Subject: rotor cap for a drone motor, 72 a year

The cap joins shaft, magnet ring and propeller, and spins at up to 11,000 rpm with 10 N of thrust and 0.155 N m.

Heights are from the motor's mounting face:
- Shaft: 4.02 mm across, with a collar whose top is at 21.5 mm. It has a flat at 24 mm, 1.7 mm from the axis, for an M2 grub screw.
- Magnet ring: steel, 28 mm outside, 26 mm bore, top at 21 mm.
- Fourteen magnets are bonded inside the ring, evenly spaced. Each is 1.7 mm thick, spans 20° and ends at 19 mm.
- Coils: up to 20.4 mm, within 11 mm of the axis.
- Propeller: its 18 mm hub sits at 26 mm, centred on the shaft. Two M3 screws, 12 mm apart, reach 4 mm below it.

The coils need cooling air. The rotor will be balanced after assembly.

At this speed the propeller, shaft and magnets must share one axis. The seat, the shaft bore and the spigot for the ring are therefore turned in one chucking. Aluminium 7075 keeps the rotor light and gives strong threads in a short depth.

The web is 4.5 mm thick, from the collar to the propeller. That holds 4 mm of M3 thread, with the screws' tips still inside. The 4 mm bore is a 0.02 mm press on the shaft, and the grub screw on its flat stops it from turning.

A spigot of 25.96 mm centres the ring and leaves room for adhesive. Fourteen pockets, 4.6 mm wide and 1.5 mm deep, are cut into its lower edge; the teeth between them space the magnets without a jig. The recess inside clears the coils by 1.1 mm.

Six 4.5 mm windows let air through the cone. One lies in line with the grub screw, so the key reaches it.

CAD program (CadQuery, mm):

```python
"""Bell."""

import cadquery as cq

STEP_Z = 6
STACK = 13
POLES, MAGNET_T, MAGNET_ARC, BOND = 14, 1.7, 20, 0.04
RING_D, RING_BORE, RING_Z, RING_H = 28, 26, 4.5, 16.5
BELL_Z, CEILING_Z, SEAT_Z, NECK_D, RECESS_D = 17.5, 21.5, 26, 18, 24
POCKET_W = 4.6  # the teeth of the bell's spigot space the magnets
BELL_CONE = ((14, 22), (12, 22.7), (9, 25))
BELL_WINDOWS, BELL_WINDOW_D, BELL_WINDOW_R = 6, 4.5, 9.6
PROP_HOLE_R = 6
GRUB_Z = 24
GRUB_D = 2
SHAFT_D = 4
LEAD_IN = 0.3

bore, spigot, rim_z = SHAFT_D / 2, (RING_BORE - BOND) / 2, RING_Z + RING_H
bell = (
    cq.Workplane("XZ")
    .polyline([(bore, CEILING_Z), (RECESS_D / 2, CEILING_Z), (RECESS_D / 2, BELL_Z), (spigot - LEAD_IN, BELL_Z), (spigot, BELL_Z + LEAD_IN), (spigot, rim_z),
               (RING_D / 2, rim_z), *BELL_CONE, (NECK_D / 2, SEAT_Z), (bore + LEAD_IN, SEAT_Z), (bore, SEAT_Z - LEAD_IN)])
    .close()
    .revolve(360, (0, 0), (0, 1))
)
windows = (
    cq.Workplane("XY", origin=(0, 0, CEILING_Z))
    .polarArray(BELL_WINDOW_R, 180 / BELL_WINDOWS, 360, BELL_WINDOWS)
    .circle(BELL_WINDOW_D / 2)
    .extrude(SEAT_Z - CEILING_Z)
)
prop_holes = (
    cq.Workplane("XY", origin=(0, 0, CEILING_Z))
    .pushPoints([(PROP_HOLE_R, 0), (-PROP_HOLE_R, 0)])
    .circle(3 / 2)
    .extrude(SEAT_Z - CEILING_Z)
)
grub = cq.Workplane("XZ", origin=(0, 0, GRUB_Z)).circle(GRUB_D / 2).extrude(-BELL_WINDOW_R)
pockets = (
    cq.Workplane("XY", origin=(0, 0, BELL_Z))
    .polarArray(spigot, MAGNET_ARC / 2, 360, POLES)
    .rect(2 * MAGNET_T, POCKET_W)
    .extrude(STEP_Z + STACK - BELL_Z)
)

result = bell.cut(windows).cut(prop_holes).cut(grub).cut(pockets)
```
